This lower shell of a radio-controlled bait boat floats 3.4 kg, with the bait well aft, in weedy fresh water; 20,000 are needed a year. Measured from the bow (x), centreline (y) and ground (z), the deck bears at z 115.8 on a 3 mm sponge cord and is held by 2.9 mm screws at x/y 6.7/0, 84/±101, 229/±142, 369/±137 and 493/0, ±62, ±124. Shafts run at y ±55, z 23, with motors 27.7 mm across from x 329 to 367, mounts screwed at x 353 and 379, 25 mm either side, z 48; stern tubes 10 and 12 mm across, flanges seated at x 420; 32 mm propellers at x 455; guards from x 398 aft, whose inner radius grows from 15.6 mm to 20.5 mm at x 416, screwed at x 449.5, 27.7 mm either side, z 23; and a battery tray screws down at x 191.5 and 274.5, z 37.

One watertight shell has to carry two drives low down and most of its load aft. It is moulded in ABS with 2.2 mm walls, and everything inside draws upward; only the stern tubes' holes and seats need slides.

The bottom is a V of 10 degrees. From x 365 aft, deep sponsons outboard of the propellers add buoyancy under the bait. The motors sit in pods let into the floor, which keeps the shafts level and puts lake water round the cans. Each pod narrows astern so that water reaches the propeller, which runs in a tunnel of 20.5 mm radius, 4.5 mm clear of the blade tips.

The rim has a groove 3.1 mm wide and 1.8 mm deep. The screw bosses stand 2 mm above its floor, so the deck stops there and the cord is squeezed by a third. Teeth ahead of each tunnel's walls leave gaps of 4.05 mm over the guard's rims, against weed. Two feet and the guards let the boat stand level.

CAD program (CadQuery, mm):

```python
"""Hull."""

import cadquery as cq
from math import cos, radians, sin, sqrt, tan

WALL = 2.2
SIDES = (-1, 1)  # port, starboard
FLANGE = dict(widest=213, half=148, bow_r=227, side_r=2400, tip_r=10, stern=500, corner_r=7)
SHEER = dict(widest=222, half=134.7, bow_r=220, side_r=2200, tip_r=14, stern=481.7, corner_r=4)  # inner edge of the hull's rim
BILGE = dict(widest=360, half=119.4, bow_r=260, side_r=780, tip_r=10, stern=476, corner_r=4)  # the topsides run on to BILGE_Z
FLANGE_TOP = 118
SEAM = FLANGE_TOP - WALL  # the deck's underside, where it bears on the hull's screw bosses
BILGE_Z, KEEL_Z, KEEL_X, FOREFOOT_R, DEADRISE = 8, 24, 215, 330, 10
SPONSON_X, SPONSON_Y, SPONSON_Z, SPONSON_R = 365, 90, 10, 220  # from here aft the quarters run deep and carry the bait; ahead they sweep up into the bottom
GROOVE_W = 3.1
GROOVE_DEPTH = 2
LIP = 1.5
RIM_TOP = SEAM - GROOVE_DEPTH
SCREW_INSET, SIDE_SCREWS, STERN_SCREW_X, STERN_SCREWS = 5.7, (84, 229, 369), 493, (-124, -62, 0, 62, 124)
HULL_RIBS = (150, 229, 300, 369)
BOSS = 6.2
PILOT = 2.3
CORE_DRAFT = 0.6
FORK_D = 2.4
MOTOR_FORK = (248, 55, 48)
SHAFT_Y, SHAFT_Z = 55, 23
POD_X, POD_R, POD_TAPER, POD_TAIL_R, FOOT_X, FOOT_D = 280, 18.5, 380, 10.5, 287, 9
POD_COAMING_Z = 43  # a rib round each pod keeps the bilge water out of it
TUNNEL_X, TUNNEL_R, DUCT_X, DUCT_HALF = 420, 20.5, 431, 35
TUBE_X = 402
TUBE_D = 10
TUBE_AFT_D = 12
TUBE_SEAT_X = 420
TUBE_FLANGE_D = 14
TUBE_SPIGOT_L = 3
BUSH_FLANGE = 1.5
END_FLOAT = 0.4  # of a shaft in its tube, half at each end
HUB_L = 6
SPIGOT_L = 5
HUB_GAP = 8  # free rubber between the spigots: 0.3 of offset puts 1 N on the shafts
SLEEVE_L = 2 * SPIGOT_L + HUB_GAP
SHAFT_HUB_X = TUBE_X - BUSH_FLANGE - END_FLOAT / 2  # going astern, the hub bears on the inner bush's flange
COUPLING_X = SHAFT_HUB_X - 2 * HUB_L - SLEEVE_L
MOTOR_X = COUPLING_X - 3
MOUNT_RAIL_Z = 25
MOUNT_SCREWS = [(x, y) for x in (-14, 12) for y in (-25, 25)]
GUARD_X = 398
GUARD_T = 2.5
GUARD_SCREW = (51.5, 27.7)
GUARD_NOSE_R, GUARD_NOSE_L = 15.6, 18  # the nose closes on the pod, so that all water comes in through slots
COMB_TEETH, TOOTH_L, TOOTH_W = 4, 4.2, 2.2  # on the hull, they bar the gap above each of the guard's rims
GUARD_BARS, BAR_X, BAR_L, BAR_W, BAR_SEAT = (-10.5, 0, 10.5), 74, 5, 2.2, 2.5  # bars across the outlet, for going astern; their tips stand in the tunnel's roof
HATCH_X = 233
BATTERY = (68, 38, 38)
TRAY_Z = 37
TRAY_SCREW = 41.5
TRAY_RIB = 30


def plan(lines, z, inset=0.0):
    """An outline of tangent arcs at height z, drawn in by inset."""
    x, half, bow_r, side_r, tip_r, stern, corner_r = lines.values()
    stern -= inset
    corner = max(corner_r - inset, 2)
    bow, side = cq.Vector(x, half - bow_r), cq.Vector(x, half - side_r)
    tip = cq.Vector(x - sqrt((bow_r - tip_r) ** 2 - bow.y**2), 0)
    knuckle = bow + (tip - bow).normalized() * (bow_r - inset)
    aft = cq.Vector(stern - corner, side.y + sqrt((side_r - inset - corner) ** 2 - (stern - corner - x) ** 2))
    quarter = side + (aft - side).normalized() * (side_r - inset)
    points = [knuckle, cq.Vector(x, half - inset), quarter, cq.Vector(stern, aft.y)]
    arcs = zip(points, points[1:], (bow, side, aft), (bow_r - inset, side_r - inset, corner))
    mids = [c + ((a + b) * 0.5 - c).normalized() * r for a, b, c, r in arcs]
    outline = (
        cq.Workplane("XY", origin=(0, 0, z))
        .moveTo(knuckle.x, -knuckle.y)
        .threePointArc((tip.x - tip_r + inset, 0), (knuckle.x, knuckle.y))
    )
    for mid, end in zip(mids, points[1:]):
        outline = outline.threePointArc((mid.x, mid.y), (end.x, end.y))
    outline = outline.lineTo(stern, -aft.y)
    for mid, end in zip(mids[::-1], points[-2::-1]):
        outline = outline.threePointArc((mid.x, -mid.y), (end.x, -end.y))
    return outline.close()


def half_beam(lines, x, inset=0.0):
    r = lines["bow_r"] if x < lines["widest"] else lines["side_r"]
    return lines["half"] - r + sqrt((r - inset) ** 2 - (x - lines["widest"]) ** 2)


def oblong(length, width, radius, z, x=0.0, y=0.0):
    outline = cq.Workplane("XY", origin=(x, y, z)).rect(length, width).val()
    return outline.fillet2D(radius, outline.Vertices())


def drafted(length, width, radius, z0, z1, draft, x=0.0, y=0.0):
    """A block with round corners that has its sizes at z0 and narrows towards z1."""
    less = abs(z1 - z0) * tan(radians(draft))
    return cq.Solid.makeLoft(
        [oblong(length, width, radius, z0, x, y), oblong(length - 2 * less, width - 2 * less, max(radius - less, 0.3), z1, x, y)],
        True,
    )


def peg(x, y, tip, root, d, draft=0.7):
    """A drafted boss or pin, d across at its tip."""
    radii = (d / 2, d / 2 + abs(root - tip) * tan(radians(draft)))[:: 1 if root > tip else -1]
    return cq.Solid.makeCone(*radii, abs(root - tip), cq.Vector(x, y, min(tip, root)), cq.Vector(0, 0, 1))


def pilot(x, y, mouth, floor):
    """The cored hole for a tapping screw."""
    return peg(x, y, floor, mouth, PILOT + 0.1 - 2 * abs(floor - mouth) * tan(radians(CORE_DRAFT)), CORE_DRAFT)


def wire_fork(x, y, tip, root, gap):
    return cq.Workplane().newObject([peg(x, y + k * (gap + FORK_D) / 2, tip, root, FORK_D) for k in SIDES])


def turned(*profile):
    """A solid of revolution about z from (radius, z) corners."""
    return cq.Workplane("XZ").polyline(profile).close().revolve(360, (0, 0), (0, 1))


FLANGE_SCREWS = [(SCREW_INSET + 1, 0), *[(x, s * half_beam(FLANGE, x, SCREW_INSET)) for x in SIDE_SCREWS for s in SIDES], *[(STERN_SCREW_X, y) for y in STERN_SCREWS]]
MOUNT_BOSSES = [(MOTOR_X + x, s * SHAFT_Y + y) for s in SIDES for x, y in MOUNT_SCREWS]
GUARD_BOSSES = [(GUARD_X + GUARD_SCREW[0], s * SHAFT_Y + k * GUARD_SCREW[1]) for s in SIDES for k in SIDES]
TRAY_BOSSES = [(HATCH_X + k * TRAY_SCREW, 0) for k in SIDES]


def on_shaft(side, x):
    """On a propeller shaft: z along it, x up."""
    return cq.Plane(origin=(x, side * SHAFT_Y, SHAFT_Z), xDir=(0, 0, 1), normal=(1, 0, 0))


def bottom_section(inset):
    """The V of the bottom, with a round keel, where the forefoot begins."""
    slope, keel_r, low = radians(DEADRISE), 30 - inset, KEEL_Z + inset
    turn = (keel_r * sin(slope), low + keel_r * (1 - cos(slope)))
    chine = (160, turn[1] + (160 - turn[0]) * tan(slope))
    return (
        cq.Workplane("YZ", origin=(KEEL_X, 0, 0))
        .moveTo(-turn[0], turn[1])
        .threePointArc((0, low), turn)
        .lineTo(*chine)
        .lineTo(160, 200)
        .lineTo(-160, 200)
        .lineTo(-160, chine[1])
        .close()
    )


def tunnel(side, inset):
    """The round recess in which the upper half of a propeller runs."""
    front = cq.Plane(
        origin=(TUNNEL_X - inset + 0.4, side * SHAFT_Y, SHAFT_Z),
        xDir=(0, 1, 0),
        normal=(1, 0, -tan(radians(1.5))),
    )
    return (
        cq.Workplane(on_shaft(side, TUNNEL_X - inset - 2))
        .transformed(rotate=(0, 0, 180))
        .circle(TUNNEL_R + inset)
        .extrude(100)
        .cut(cq.Workplane(front).rect(100, 100).extrude(-10))
    )


def pod_plan(grow, z):
    r, tail = POD_R + grow, POD_TAIL_R + grow
    return (
        cq.Workplane("XY", origin=(0, 0, z))
        .moveTo(POD_X, -r)
        .threePointArc((POD_X - r, 0), (POD_X, r))
        .lineTo(POD_TAPER, r)
        .lineTo(TUNNEL_X + 3, tail)
        .lineTo(TUNNEL_X + 3, -tail)
        .lineTo(POD_TAPER, -r)
        .close()
        .val()
    )


def pod(inset):
    """A motor's pod, about y = 0. It narrows astern of the motor, so that the water reaches the propeller."""
    r, tail = POD_R - inset, POD_TAIL_R - inset
    return (
        cq.Workplane("XY", origin=(0, 0, SHAFT_Z))
        .moveTo(POD_X - r, 0)
        .threePointArc((POD_X - r * sqrt(0.5), -r * sqrt(0.5)), (POD_X, -r))
        .lineTo(POD_TAPER, -r)
        .lineTo(TUNNEL_X + 3, -tail)
        .lineTo(TUNNEL_X + 3, 0)
        .close()
        .revolve(180, (0, 0), (1, 0))
        .union(cq.Solid.makeLoft([pod_plan(-inset, SHAFT_Z), pod_plan(1.2 - inset, SHAFT_Z + 22)], True))
    )


def sponson(side, inset):
    """A quarter's deep bottom, outboard of its propeller; the topsides bound it."""
    r, centre_z = SPONSON_R - inset, SPONSON_Z + SPONSON_R
    return (
        cq.Workplane("XZ")
        .moveTo(SPONSON_X - r, centre_z)
        .threePointArc((SPONSON_X - r * sqrt(0.5), centre_z - r * sqrt(0.5)), (SPONSON_X, centre_z - r))
        .lineTo(SPONSON_X + 150, centre_z - r)
        .lineTo(SPONSON_X + 150, centre_z)
        .close()
        .extrude(-side * 150)
        .intersect(drafted(300, 50 - 2 * inset, 1, SPONSON_Z - 1, SPONSON_Z + 50, -3, SPONSON_X, side * (SPONSON_Y + 25)))
    )


def hull_form(inset):
    """The hull's skin, or with an inset the room in it."""
    share = inset / WALL
    forefoot_z = KEEL_Z + FOREFOOT_R
    bottom = bottom_section(inset).extrude(300)
    bottom = bottom.union(bottom_section(inset).revolve(50, (0, forefoot_z), (1, forefoot_z)))
    for s in SIDES:  # the tunnels' walls reach down to the shafts, carry the guards and run into the sponsons
        bottom = bottom.union(
            drafted(80 - 2 * inset, 2 * (DUCT_HALF + 7 - inset), 6 - inset, SHAFT_Z + inset, SHAFT_Z + 22, -3, DUCT_X + 40, s * (SHAFT_Y + 7))
        )
        bottom = bottom.union(sponson(s, inset))
    bilge = plan(BILGE, BILGE_Z + 0.9 * share, 2.1 * (share - 1)).val()
    sheer = plan(SHEER, RIM_TOP - 0.9 * (1 - share), 2.1 * (share - 1)).val()
    form = cq.Workplane(obj=cq.Solid.makeLoft([bilge, sheer], True)).intersect(bottom)
    for s in SIDES:  # motor pods and propeller tunnels
        form = form.union(pod(inset).translate((0, s * SHAFT_Y, 0)))
        form = form.cut(tunnel(s, inset))
    return form


def bar_tip(y):
    """How far above the shaft a guard's bar ends."""
    return sqrt(TUNNEL_R**2 - y * y) + BAR_SEAT


def guard_bore(x):
    """A guard's inner radius, so far astern of its nose."""
    return GUARD_NOSE_R + (TUNNEL_R - GUARD_NOSE_R) * min(x / GUARD_NOSE_L, 1)


def comb():
    """The teeth that reach from the bottom down to both rims of a guard, about y = 0. The first is a web on the pod."""
    pitch, top = (DUCT_X - GUARD_X) / COMB_TEETH, SHAFT_Z + 20
    teeth = cq.Workplane(
        obj=drafted(TOOTH_W, 2 * (GUARD_NOSE_R + GUARD_T), 0.6, SHAFT_Z, top, -1, GUARD_X + TOOTH_L - TOOTH_W / 2)
    )
    for x in [n * pitch + TOOTH_L / 2 for n in range(1, COMB_TEETH)]:
        for k in SIDES:
            teeth = teeth.union(drafted(TOOTH_L, TOOTH_W, 0.8, SHAFT_Z, top, -0.7, GUARD_X + x, k * (guard_bore(x) + GUARD_T / 2)))
    return teeth


def pod_coaming():
    """A pod's wall, carried on above the floor, about y = 0."""
    rib = cq.Solid.makeLoft([pod_plan(0.35, SHAFT_Z + 3), pod_plan(0.1, POD_COAMING_Z)], True)
    return cq.Workplane(obj=rib).cut(pod(WALL))


def tube_way():
    """A stern tube's close holes in the sealant dam and the tunnel's front, and the seat of its flange at z = 0."""
    r, aft, seat, step = TUBE_D / 2 + 0.05, TUBE_AFT_D / 2 + 0.05, TUBE_FLANGE_D / 2 + 0.5, -TUBE_SPIGOT_L - 1
    return turned((0, -18), (r, -18), (r, step), (aft, step), (aft, 0), (seat, 0), (seat + 0.1, 2), (0, 2))


def make_hull():
    # two lips with the seal's groove between them, and the bosses of the flange screws
    rim = plan(FLANGE, RIM_TOP - WALL, 2.5).extrude(WALL)
    rim = rim.union(plan(SHEER, RIM_TOP, -2 * LIP - GROOVE_W).extrude(GROOVE_DEPTH - 0.2))
    for x, y in FLANGE_SCREWS:
        rim = rim.union(peg(x, y, SEAM, RIM_TOP - 1, BOSS - 0.4))
        rim = rim.union(peg(x, y, SEAM - 9, RIM_TOP - 1, BOSS - 0.6))
    rim = (
        rim.cut(plan(SHEER, RIM_TOP, -LIP - GROOVE_W).extrude(GROOVE_DEPTH))
        .union(plan(SHEER, RIM_TOP, -LIP).extrude(GROOVE_DEPTH - 0.2))
        .cut(plan(SHEER, RIM_TOP).extrude(GROOVE_DEPTH))
    )

    floor_bosses = [(x, y, top) for places, top in ((MOUNT_BOSSES, SHAFT_Z + MOUNT_RAIL_Z), (TRAY_BOSSES, TRAY_Z)) for x, y in places]

    # ribs, bosses, coamings and wire forks on the floor, a dam for the sealant round each stern tube, seats of the guards' bars
    fittings = cq.Workplane()
    for x in HULL_RIBS:
        for s in SIDES:
            top, foot = half_beam(SHEER, x) + 1, max(half_beam(BILGE, x) - 14, 80)
            fittings = fittings.union(
                cq.Solid.makeLoft(
                    [
                        oblong(2.4, 150 - foot, 0.3, SPONSON_Z, x, s * (150 + foot) / 2),
                        oblong(0.7, 150 - top, 0.3, RIM_TOP - 8, x, s * (150 + top) / 2),
                    ],
                    True,
                )
            )
    for x, y, top in floor_bosses:
        fittings = fittings.union(peg(x, y, top, KEEL_Z, BOSS - 0.4))
    for k in SIDES:  # the battery's tray lies on these
        fittings = fittings.union(drafted(1.2, BATTERY[1] + 4, 0.5, TRAY_Z, KEEL_Z, -CORE_DRAFT, HATCH_X + k * TRAY_RIB))
    for x, y in GUARD_BOSSES:
        fittings = fittings.union(peg(x, y, SHAFT_Z + 10.5, SHAFT_Z, BOSS - 0.4))
    for s in SIDES:
        fittings = fittings.union(wire_fork(MOTOR_FORK[0], s * MOTOR_FORK[1], MOTOR_FORK[2] + 4, KEEL_Z, 4.2))
        fittings = fittings.union(pod_coaming().translate((0, s * SHAFT_Y, 0)))
        fittings = fittings.union(drafted(1.5, 30, 0.5, SHAFT_Z + 8, 0, -0.6, TUBE_X + 3.5, s * SHAFT_Y))
        for y in GUARD_BARS:
            fittings = fittings.union(
                drafted(BAR_L + 5, BAR_W + 4, 1.5, SHAFT_Z + bar_tip(y) + 0.5 + WALL, SHAFT_Z + 10, -1, GUARD_X + BAR_X + 0.4, s * SHAFT_Y + y)
            )
    fittings = fittings.intersect(hull_form(WALL / 2))

    holes = cq.Workplane()
    for x, y in FLANGE_SCREWS:
        holes = holes.union(pilot(x, y, SEAM + 0.2, SEAM - 9.2))
    for x, y, top in floor_bosses:
        holes = holes.union(pilot(x, y, top + 0.2, KEEL_Z + abs(y) * tan(radians(DEADRISE)) + WALL))
    for x, y in GUARD_BOSSES:
        holes = holes.union(pilot(x, y, SHAFT_Z - 0.2, SHAFT_Z + 8.5))
    for s in SIDES:
        holes = holes.union(peg(FOOT_X, s * SHAFT_Y, WALL, SHAFT_Z - POD_R + 4, FOOT_D - 2 * WALL, 5))
        holes = holes.union(cq.Workplane(obj=tube_way().val().moved(cq.Location(on_shaft(s, TUBE_SEAT_X)))))
        for y in GUARD_BARS:
            holes = holes.union(
                drafted(BAR_L + 0.6, BAR_W + 0.6, 0.9, SHAFT_Z + bar_tip(y) + 0.5, SHAFT_Z + 10, -1, GUARD_X + BAR_X, s * SHAFT_Y + y)
            )

    hull = hull_form(0).union(rim)
    for s in SIDES:  # the boat stands level on these feet and on its guards
        hull = hull.union(peg(FOOT_X, s * SHAFT_Y, 0, SHAFT_Z - POD_R + 3, FOOT_D, 5))
        hull = hull.union(comb().translate((0, s * SHAFT_Y, 0)))
    return hull.cut(hull_form(WALL)).union(fittings).cut(holes)


result = make_hull()
```
